- Protects the lens of a tilting drone camera in head-on crashes, and turns with it.
- Datum: the point where the tilt axis (x) crosses the line of sight (z, forwards).
- Lens barrel: 12 mm across, from z = 3 to z = 11.1. The case behind it is 14 mm square and brittle, and must not take the blow.
- Two soft cheeks flank the case from 6.9 to 8.5 mm either side. Their ends are round, 4.2 mm in radius about the tilt axis.
- At the highest tilt the piece must meet a hollow of 8.5 mm radius round the line of sight, in the part above. This is the stop.
- It goes on by hand, without tools or glue.
- Load: 50 N backwards on the front edge, 7.1 mm to one side.
- Wet grass and grit; 1,000 a year.

A push-on part that absorbs a blow calls for an elastomer: TPU, injection moulded. The bore and the slots draw along the line of sight. The outside does not: at the sides it is 17 mm across at the back, 14.2 mm behind the rim and 15.2 mm at the rim, so two slides that part sideways form it.

The bore is 11.8 mm, so it stretches on to the 12 mm barrel. A small chamfer at the back starts it.

The back edge sits at z = 4.2, exactly the radius of the cheeks' ends. The skirt therefore rests on them at every tilt and stays 1.2 mm off the case. To reach across the cheeks it widens there to an ellipse 17 mm wide, and tapers forwards to 14.2 mm round, with a wall of 1.2 mm.

The front stands at z = 11.9, 0.8 mm proud of the lens, so a flat obstacle meets the hood first. A rim 15.2 mm across and 2.4 mm long thickens that edge. Lugs above and below reach 8.5 mm from the axis. The upper one meets the stop, and having two lets the guard go on either way up. Each has a shallow slot in its face.

The model, in FreeCAD:

```python
"""Lens guard. A hood with a crash rim and two slotted lugs. It turns with the lens; its skirt stands off the case and passes a blow to the cheeks."""

import math

import FreeCAD as App
import Part
from FreeCAD import Vector

LEAD_IN = 0.3  # the chamfer at the mouth of a soft socket
CAMERA_W = 14
LENS_D = 12
LENS_FACE = 11.1
GUARD_D, GUARD_RIM_D, GUARD_RIM_L, GUARD_LUG_R, GUARD_LUG_FLANK, GUARD_PROUD = 14.2, 15.2, 2.4, 8.5, (5.6, 9.8), 0.8
GUARD_SLOT_AT, GUARD_SLOT_L, GUARD_SLOT_W, GUARD_SLOT_DEPTH = 7.2, 4.4, 0.6, 0.8
GUARD_BORE = LENS_D - 0.2  # stretches on to the lens barrel
CHEEK_X, CHEEK_T, CHEEK_NOSE_R = CAMERA_W / 2 - 0.1, 1.6, 4.2  # the cheeks pinch the case, and the guard seats on their noses
CHEEK_OUT = CHEEK_X + CHEEK_T


def slot(y, z):
    """A slot along x, centred on x = 0, from z up."""
    x, r = (GUARD_SLOT_L - GUARD_SLOT_W) / 2, GUARD_SLOT_W / 2
    a, b = Vector(-x, y - r, z), Vector(x, y - r, z)
    c, d = Vector(x, y + r, z), Vector(-x, y + r, z)
    wire = Part.Wire([
        Part.LineSegment(a, b).toShape(),
        Part.Arc(b, Vector(x + r, y, z), c).toShape(),
        Part.LineSegment(c, d).toShape(),
        Part.Arc(d, Vector(-x - r, y, z), a).toShape(),
    ])
    return Part.Face(wire).extrude(Vector(0, 0, GUARD_SLOT_DEPTH))


# Where the hood ends, a little proud of the lens
face = LENS_FACE + GUARD_PROUD
seat = Vector(0, 0, CHEEK_NOSE_R)
rim_base = Vector(0, 0, face - GUARD_RIM_L)

skirt = Part.Wire(Part.Ellipse(seat, CHEEK_OUT, GUARD_D / 2).toShape())
neck = Part.Wire(Part.Circle(rim_base, Vector(0, 0, 1), GUARD_D / 2).toShape())
hood = Part.makeLoft([skirt, neck], True, False)

flank_x, flank_y = GUARD_LUG_FLANK
flanks = Part.Ellipse(rim_base + Vector(0, flank_y, 0), rim_base + Vector(-flank_x, 0, 0), rim_base)
flanks = Part.Face(Part.Wire(flanks.toShape())).extrude(Vector(0, 0, GUARD_RIM_L))
lugs = Part.makeCylinder(GUARD_LUG_R, GUARD_RIM_L, rim_base).common(flanks)
# The seam of the rim lies inside a lug
rim = Part.makeCylinder(GUARD_RIM_D / 2, GUARD_RIM_L, rim_base).rotated(Vector(0, 0, 0), Vector(0, 0, 1), 90)
rim = rim.fuse(lugs).removeSplitter()
guard = hood.fuse(rim).removeSplitter()

for y in (GUARD_SLOT_AT, -GUARD_SLOT_AT):
    guard = guard.cut(slot(y, face - GUARD_SLOT_DEPTH))

guard = guard.cut(Part.makeCylinder(GUARD_BORE / 2, face - CHEEK_NOSE_R, seat))
lead_in_l = LEAD_IN / math.tan(math.radians(60 / 2))
guard = guard.cut(Part.makeCone(GUARD_BORE / 2 + LEAD_IN, GUARD_BORE / 2, lead_in_l, seat))

result = guard
Part.show(result)
```
